This is the moving stage of a lifting column that carries a robot arm. Heights are above the floor.

- It slides on plastic pads in two rows, at 608 and 912 mm. Each face has two pads a row, 22 mm across, 37 mm either side of centre. The pads' faces form a 116 mm square.
- Travel is 500 mm.
- A plate carrying the robot is bolted on top. Fully down, it must stay 25 mm clear of screw heads at 940 mm.
- A 12 mm nut plate inside takes the lifting force, up to 6,000 N. At full lift its middle is at 904 mm.
- Fully down, the stage surrounds an 80 mm square motor with 5 mm corner chamfers, whose top is at 190 mm.
- The robot applies 260 N m of tilt at rest and 433 N m at its peak. Bending of this stage may lower the tool, 1,350 mm out, by about 1 mm at rest.

We build 1,000 a year.

A constant section with four sliding faces is a natural extrusion. 6063 extrudes cleanly, and anodising gives the pads a hard surface.

The length adds up from the travel: 18 mm below the lower pads at full lift, 304 mm between the rows, 500 mm of stroke and 55 mm to the top plate make 877 mm. That keeps 26.6 mm free for fingers.

The 4 mm wall is stiff enough, with room to spare. With its filled corners the section gives about 5.5 × 10⁶ mm⁴, so at full lift 260 N m tilts the top by 0.00045 rad, about 0.6 mm at the tool.

The inside corners are filled to hold 6.8 mm screw ports, tapped M8 at the top end. The hollow still clears the motor's corners by more than 5 mm.

Eight 6.6 mm holes take the nut plate's screws, two a face and 24 mm apart. Their heads pass between the pads, which begin 26 mm from centre. The 10 mm corner cuts leave flats exactly as wide as the pads need. Each face also has a shallow line.

The model, in build123d:

```python
"""Inner stage. z = 0 is its lower end, 90 mm above the floor when fully down and 590 mm at full lift."""

import math
from dataclasses import dataclass
from build123d import *

STANDS, HANGS = (Align.CENTER, Align.CENTER, Align.MIN), (Align.CENTER, Align.CENTER, Align.MAX)
G18, G14 = 9.728, 13.157  # ISO 228 pipe threads G1/8 and G1/4
PITCH = {2: 0.4, 2.5: 0.45, 3: 0.5, 4: 0.7, 5: 0.8, 6: 1, 8: 1.25, 10: 1.5, G18: 0.907, G14: 1.337}
CLEAR = {2: 2.4, 2.5: 2.9, 3: 3.4, 4: 4.5, 5: 5.5, 6: 6.6, 8: 9, 10: 11}
INNER, INNER_WALL, INNER_CORNER, INNER_PORTS, INNER_L = 116, 4, 10, 92, 877
STAGE_LINES = 20
FREE_SCREW = 170
SKIRT, SKIRT_SCREWS = 150 + FREE_SCREW, 24  # from the stage's lower end, which reaches down round the motor, up to the nut plate's top
NUT_PLATE_T = 12


def sin(degrees):
    return math.sin(math.radians(degrees))


def cos(degrees):
    return math.cos(math.radians(degrees))


def polar(r, angle):
    return r * cos(angle), r * sin(angle)


def circle(d, count, first=0):
    return [polar(d / 2, first + k * 360 / count) for k in range(count)]


def square(side):
    return [(x * side / 2, y * side / 2) for x, y in ((1, 1), (-1, 1), (-1, -1), (1, -1))]


def above(z):
    return Plane.XY.offset(z)


def below(z):
    """The face that looks down; its points are given as seen from above."""
    return Plane((0, 0, z), x_dir=(1, 0, 0), z_dir=(0, 0, -1))


@dataclass
class Holes:
    """Like holes in one face. A tapped hole's depth is that of its thread."""
    name: str
    face: Plane
    points: list
    d: float
    depth: float
    kind: str = "drilled"  # or tapped, reamed, bored
    through: bool = False
    counterbore: tuple = None
    countersink: float = 0
    fine: float = 0

    pitch = property(lambda h: h.fine or PITCH[h.d])
    core = property(lambda h: round(h.d - h.pitch + 0.001, 1 if h.d > 3 else 2) if h.kind == "tapped" else h.d)
    drilled = property(lambda h: h.depth + (1.5 * h.pitch + 0.1 if h.kind == "tapped" and not h.through else 0))
    places = property(lambda h: [h.face.location * Pos(x, -y if h.face.z_dir.Z < -0.5 else y) for x, y in h.points])


def drill(*groups):
    for holes in groups:
        with Locations(*holes.places):
            Cylinder(holes.d / 2, holes.depth, align=HANGS, mode=Mode.SUBTRACT)
            if holes.drilled > holes.depth:
                Cylinder(holes.core / 2, holes.drilled, align=HANGS, mode=Mode.SUBTRACT)
            if holes.countersink:
                Cone(holes.d / 2, holes.countersink / 2, (holes.countersink - holes.d) / 2, align=HANGS, mode=Mode.SUBTRACT)
            if holes.counterbore:
                with Locations((0, 0, -holes.counterbore[1])):
                    Cylinder(holes.counterbore[0] / 2, holes.counterbore[1] + 3, align=STANDS, mode=Mode.SUBTRACT)


def rotated(points, angle):
    return [(x * cos(angle) - y * sin(angle), x * sin(angle) + y * cos(angle)) for x, y in points]


def octagon(side, corner):
    return [p for k in range(4) for p in rotated([(side / 2, corner - side / 2), (side / 2, side / 2 - corner)], 90 * k)]


def hollow_corner(side, wall, ports):
    return side - 2 * wall - ports + 9


def stage_section(side, wall, corner, ports):
    """Square extrusion with a line on each face and a screw port in each corner."""
    with BuildSketch() as sketch:
        Polygon(*octagon(side, corner), align=None)
        with BuildSketch(mode=Mode.SUBTRACT) as hollow:
            Polygon(*octagon(side - 2 * wall, hollow_corner(side, wall, ports)), align=None)
            fillet(hollow.vertices(), 2)
        with Locations(*[p for angle in (0, 180) for p in rotated([(-side / 2, STAGE_LINES), (STAGE_LINES, -side / 2)], angle)]):
            Circle(1, mode=Mode.SUBTRACT)
        with Locations(*square(ports)):
            Circle(3.4, mode=Mode.SUBTRACT)
    return sketch.sketch


INNER_STAGE = (INNER, INNER_WALL, INNER_CORNER, INNER_PORTS)


def pad_faces(side, z):
    return [Plane((*polar(side / 2, angle), z), x_dir=(*polar(1, angle + 90), 0), z_dir=(*polar(1, angle), 0)) for angle in (0, 90, 180, 270)]


def end_holes(ports, length):
    return [Holes("end screws", face, square(ports), 8, 22, "tapped") for face in (below(0), above(length))]


def inner_stage_holes():
    faces = pad_faces(INNER, SKIRT - NUT_PLATE_T / 2)
    return end_holes(INNER_PORTS, INNER_L)[1], *[Holes("nut plate screws", face, circle(SKIRT_SCREWS, 2), CLEAR[6], INNER_WALL + 3, through=True) for face in faces]


sizes = INNER_STAGE
length = INNER_L
holes = inner_stage_holes()

with BuildPart() as part:
    extrude(stage_section(*sizes), length)
    drill(*holes)

result = part.part
```
